In a toy's gearbox, this gear takes the motor's motion from a fast pinion and passes it to the slow output gear, in one compact step.

- It turns freely on a fixed 2 mm steel pin at about 625 rpm, between two faces 6.5 mm apart. Datum: the lower face.
- Driving pinion: acetal, module 0.6, 10 teeth, shift +0.3, axis 12.0 mm away, from height 3.7 to 7.85.
- Output gear: acetal, module 0.7, 25 teeth, shift -0.3, axis 12.25 away, from height 0.4 to 3.4. A small gate mark may stand on its top.
- A 4.4 mm spring stands on the output gear, round its axis.
- Worst load: 38 mN m at the output gear, when a clutch slips.
- The toy must be quiet; the pin is greased.
- 100,000 a year.

The centre distances settle the teeth. At module 0.7, 12.25 mm means 35 teeth in all, so the lower part has 10. At module 0.6, 12.0 mm means 40, so the upper part has 30. Opposite profile shifts keep both distances standard and strengthen the small pinion.

The pinion is 3.8 mm tall and covers the output gear's full width. With the gear resting on its lower face, that also holds the 2.2 mm wide wheel 0.4 mm over the output gear, to clear its gate mark. The wheel's tips reach 9.42 mm, which leaves 12.25 - 9.42 - 2.2 = 0.63 mm to the spring.

The pinion's teeth carry 38 / 8.75 = 4.3 N, or about 7 MPa at their root with a form factor of 0.3. Moulded PA6 bears that easily, runs quietly and pairs well with acetal. The 2.2 mm bore has a small lead-in at its lower end, which goes onto the pin first. The whole gear is 6.0 mm tall, with 0.5 mm of end play.

CAD program (CadQuery, mm):

```python
"""Idler gear."""

import math
import cadquery as cq

RUN_D = 2.2
BACKLASH = 0.05
IDLER = (0.6, 30, -0.3)
IDLER_PINION = (0.7, 10, 0.3)
IDLER_Z = 39
MESH_Z = 42.8


def involute(angle):
    return math.tan(angle) - angle


def half_tooth(gear, radius):
    """Half the angle that a 20 degree involute tooth takes up at a radius."""
    module, teeth, shift = gear
    standard = math.radians(20)
    angle = math.acos(min(module * teeth / 2 * math.cos(standard) / radius, 1))
    return (math.pi / 2 + 2 * shift * math.tan(standard) - BACKLASH / module) / teeth + involute(standard) - involute(angle)


def tip_radius(gear):
    module, teeth, shift = gear
    return module * (teeth / 2 + min(1 + shift, 1.15))


def spur(gear, z, width, turn=0.0):
    """A spur gear about z, with a tooth at the angle turn."""
    module, teeth, shift = gear
    pitch = module * teeth / 2
    root, tip = pitch - module * (1.25 - shift), tip_radius(gear)
    base = max(pitch * math.cos(math.radians(20)), root + 0.02)
    middle = (base + tip) / 2

    def at(r, s, n):
        angle = math.radians(turn + 360 * n / teeth) + s * half_tooth(gear, max(r, base))
        return r * math.cos(angle), r * math.sin(angle)

    profile = cq.Workplane("XY", origin=(0, 0, z)).moveTo(*at(root, -1, 0))
    for k in range(teeth):
        profile = (
            profile.lineTo(*at(base, -1, k))
            .threePointArc(at(middle, -1, k), at(tip, -1, k))
            .lineTo(*at(tip, 1, k))
            .threePointArc(at(middle, 1, k), at(base, 1, k))
            .lineTo(*at(root, 1, k))
            .lineTo(*at(root, -1, k + 1))
        )
    return profile.close().extrude(width)


def bore(d, start, end, lead_in=0.25):
    return (
        cq.Workplane("XZ")
        .polyline([(0, start), (d / 2 + lead_in, start), (d / 2, start + lead_in), (d / 2, end), (0, end)])
        .close()
        .revolve(360, (0, 0), (0, 1))
    )


IDLER_W = 2.2

result = (
    spur(IDLER_PINION, 0, MESH_Z - IDLER_Z, 18)
    .union(spur(IDLER, MESH_Z - IDLER_Z, IDLER_W))
    .cut(bore(RUN_D, 0, MESH_Z - IDLER_Z + IDLER_W))
)
```
